A positioning table needs a lid that keeps fingers and dropped screws off its ball screw while the carriage runs beneath it. Only the two end blocks can support it.

Heights are from the table's underside, y from the centreline, x from one end.

- End blocks: x 0 to 17 and 498 to 516. Both offer a seat at z 37, y ±21, with M3 threads 5.5 mm deep at x 7 and x 510.
- Carriage: its bridge passes at z 42.5, with grooves 7 mm wide at y ±21 down to z 36. Its wings rise to z 47.5, with inner faces at y ±38.
- A payload plate, wider than the lid, slides past at z 47.5.
- Stiffness: no contact with the carriage under the lid's own weight and a 20 N push at mid-length.
- Dry indoor air; 500 a year.

Only 5 mm of height lies between bridge and payload plate, over a span of 503 mm. A flat 3 mm plate there would sag about 0.4 mm under its own weight and 4.6 mm more under the push. The carriage's grooves leave room for ribs, so the lid gets two, each 5 mm wide and reaching down to z 37. They raise its stiffness about nine times and also serve as its feet.

With I = 1,520 mm⁴, a 20 N push bends it 20 x 503³ / (48 x 70,000 x 1,520) = 0.5 mm, and its weight adds 0.06 mm. The gap to the bridge is 1 mm.

The section is constant, so it is extruded in 6063-T6, sawn to 516 mm and clear anodised; only ends and screw holes are milled. The top is at z 46.5, 1 mm under the payload plate, and the width of 73 mm leaves 1.5 mm to each wing. Four M3 screws go down through the ribs, with their heads in recesses 1.8 mm deep.

CAD program (CadQuery, mm):

```python
"""Cover. Extruded hard cover; its ribs stand on the end blocks."""

import cadquery as cq

LENGTH = 516
HEIGHT = 47.5  # to the payload face
CLEARANCE = {3: 3.4, 4: 4.5}
BASE_H = 37
DIE_R = 0.4  # least corner of an extrusion
COVER_W, COVER_T, COVER_R = 73, 3, 2.5
COVER_Z = HEIGHT - 1  # top face
RIB_Y, RIB_W = 21, 5
COVER_SCREW_X = (7, LENGTH - 6)
COVER_SINK_D, COVER_SINK = 6.5, 1.8
COVER_SCREWS = [(x, y) for x in COVER_SCREW_X for y in (-RIB_Y, RIB_Y)]


def both_sides(half):
    """A symmetric outline from its right half: corners (y, z), anticlockwise."""
    return half + [(-y, z) for y, z in reversed(half)]


def cover_outline():
    under, inner, outer = COVER_Z - COVER_T, RIB_Y - RIB_W / 2, RIB_Y + RIB_W / 2
    return both_sides([
        (inner, under), (inner, BASE_H), (outer, BASE_H), (outer, under),
        (COVER_W / 2, under), (COVER_W / 2, COVER_Z),
    ])


cover = (
    cq.Workplane("YZ")
    .polyline(cover_outline())
    .close()
    .extrude(LENGTH)
    .edges("|X and (not >Z)")
    .fillet(DIE_R)
    .edges("|X and >Z")
    .fillet(COVER_R)
    .faces(">Z")
    .workplane(origin=(0, 0, COVER_Z))
    .pushPoints(COVER_SCREWS)
    .cboreHole(CLEARANCE[3], COVER_SINK_D, COVER_SINK)
)

result = cover
```
